- Purpose: clamps the outer rings of two ball screw bearings in an aluminium block, and takes the thrust when the cylinder pushes.
- Datum: rear face of the rear bearing; distances run rearward.
- Bearing: outer ring 26 mm across, its flat face from 21 mm outward. The inner ring turns and must not be touched.
- Block: M30 x 1 thread from 1 to 6 mm.
- Inside it a locknut turns, 19 mm over its corners. The nut's radial M3 set screw is centred at 7.75 mm and must stay reachable.
- Thrust 981 N steady, 1,357 N peak, reversing.
- Fitted from behind, in greased surroundings.
- Number needed: 1,000 a year.

This is a plain threaded ring, turned and parted from free-cutting steel, with the clamping side faced so that it bears evenly on the bearing.

The bore is 21 mm. It touches only the outer ring and leaves the locknut 1 mm at its corners. The ring is 6 mm long: it fills the block's thread and stops 0.25 mm short of the locknut's set screw hole.

About 4.3 mm of thread is engaged after the end chamfer. Spread over the thread's cylinder, 1,357 N / (π x 29 x 4.3) is 3.5 MPa, so a longer ring would gain nothing.

There is no room outside for spanner flats. Four 2.5 mm holes, 3 mm deep on a 25 mm circle, take a pin spanner. They leave 0.75 mm of metal to the bore, enough for setting but not for heavy torque, so the thread is secured with threadlocker.

The part in FreeCAD (millimetres):

```python
"""Bearing retainer."""

import math
import FreeCAD as App
import Part
from FreeCAD import Vector

THREAD_START = 0.7
RETAINER_THREAD = (30, 1)
SHOULDER_D = 21
RETAINER_L, RETAINER_PIN_D, RETAINER_PIN_PCD, RETAINER_PIN_DEEP = 6, 2.5, 25, 3


def disc(d, z0, z1):
    return Part.makeCylinder(d / 2, z1 - z0, Vector(0, 0, z0))


def drilled(d, z, deep, way):
    """A blind hole with the point of a 140 degree drill."""
    axis = Vector(0, 0, way)
    hole = Part.makeCylinder(d / 2, deep, Vector(0, 0, z), axis)
    point = Part.makeCone(d / 2, 0, d / 2 * math.tan(math.radians(20)),
                          Vector(0, 0, z + way * deep), axis)
    return hole.fuse(point)


def rims(shape, *circles):
    """The round edges about the piece's axis at each (diameter, z)."""
    return [e for e in shape.Edges if isinstance(e.Curve, Part.Circle) for d, z in circles
            if abs(e.Curve.Radius - d / 2) < 1e-4 and (e.Curve.Center - Vector(0, 0, z)).Length < 1e-4]


ring = disc(RETAINER_THREAD[0], 0, RETAINER_L).cut(disc(SHOULDER_D, 0, RETAINER_L))
ring = ring.makeChamfer(THREAD_START, rims(ring, (RETAINER_THREAD[0], 0), (RETAINER_THREAD[0], RETAINER_L)))

pin_hole = drilled(RETAINER_PIN_D, RETAINER_L, RETAINER_PIN_DEEP, -1)
pin_hole.translate(Vector(RETAINER_PIN_PCD / 2, 0, 0))
for i in range(4):  # for a pin spanner
    ring = ring.cut(pin_hole.rotated(Vector(0, 0, 0), Vector(0, 0, 1), i * 90))

result = ring
Part.show(result)
```
